- Carries a robot's forward camera and the camera's supply unit, about 0.5 kg in all.
- Datum: camera axis, seen from the front; x inboard, y up.
- The camera housing has a 44 mm round base with M4 threads at (±12, 10). Further forward it grows to a hexagon, 58 mm across the corners.
- The supply is 29 mm wide and 76 mm high, centred at (−12, −66), with M4 threads 20 mm above and below its centre.
- Both stand on one plane, ahead of a slotted beam that covers x from 2 to 82 and y from −33 to −3. The beam takes an M8 slot nut along y = −18.
- The camera must be levelled when fitted.
- A fixed lift block stands at x = −30, and a moving rail comes down to y = 28.
- A fixed upright stands on the beam's front face from x = 52 inboard. A fixed tube runs behind the supply from y = −112 to −72, 3 mm behind that face.
- Ten needed a year.

Camera, supply and beam share one plane, so a flat plate will do. It is laser cut from 4 mm 6061-T6 and tumbled.

One M8 screw at (38, −18) holds it to the beam. The plate can turn about this screw to level the camera and slide along the slot before it is tightened. The screw's head clears the camera's 58 mm body by at least 6 mm, so a key gets in.

The four M4 screws come from behind. The camera's pair lies above the beam and the supply's pair beyond its end, so the heads don't hold the plate off. The lowest head faces the fixed tube 3 mm behind the plate, so these are button screws, with heads 2.2 mm high; a cap screw's 4 mm head would strike it.

The outline follows the three mountings: 44 mm wide behind the camera, with an ear to the M8 hole and a tongue down behind the supply. Its outer edge at x = −22 leaves 8 mm to the lift block. The supply overhangs this edge by 4.5 mm and leaves 3.5 mm, enough to turn the plate by 2° either way. The ear ends 2 mm short of the upright.

CAD program (build123d, mm):

```python
"""Camera bracket."""

from build123d import *

CROSS_BEAM_Z = 372
BRACKET_T = 4
CAMERA_AT = (-190, 390)
CAMERA_SCREWS = [(-12, 10), (12, 10)]
CAMERA_BOLT_X = -152
SUPPLY_AT = (-202, 324)
SUPPLY_SCREWS = (-20, 20)
CLEAR = {3: 3.4, 4: 4.5, 5: 5.5, 6: 6.6, 8: 9}
X, Y, Z = Vector(1, 0, 0), Vector(0, 1, 0), Vector(0, 0, 1)
CUT = Mode.SUBTRACT


def holes(d, spots):
    """Through holes along z."""
    with Locations(*spots):
        Cylinder(d / 2, 200, mode=CUT)


def outline(points):
    """A sketch through (u, v) or (u, v, corner radius)."""
    with BuildSketch() as sketch:
        Polygon(*(p[:2] for p in points), align=None)
        for u, v, r in (p for p in points if len(p) == 3):
            fillet(sketch.vertices().sort_by_distance((u, v, 0))[0], r)
    return sketch.sketch


def prism(sketch, axis, span, mode=Mode.ADD):
    """Extrudes a sketch along X (drawn in y, z), Y (drawn in x, z) or Z (drawn in x, y)."""
    plane = Plane.YZ.offset(span[0]) if axis == X else Plane.XZ.offset(-span[0]) if axis == Y else Plane.XY.offset(span[0])
    extrude(plane * sketch, span[1] - span[0], dir=axis, mode=mode)


supply, bolt = Vector(SUPPLY_AT) - Vector(CAMERA_AT), (CAMERA_BOLT_X - CAMERA_AT[0], CROSS_BEAM_Z - CAMERA_AT[1])
with BuildPart() as part:
    prism(outline([(-22, 18, 5), (22, 18, 5), (bolt[0] + 12, bolt[1] + 14, 5), (bolt[0] + 12, bolt[1] - 14, 5), (0, supply.Y - 30, 5), (-22, supply.Y - 30, 5)]), Z, (0, BRACKET_T))
    holes(CLEAR[4], [*CAMERA_SCREWS, *((supply.X, supply.Y + y) for y in SUPPLY_SCREWS)])
    holes(CLEAR[8], [bolt])

result = part.part
```
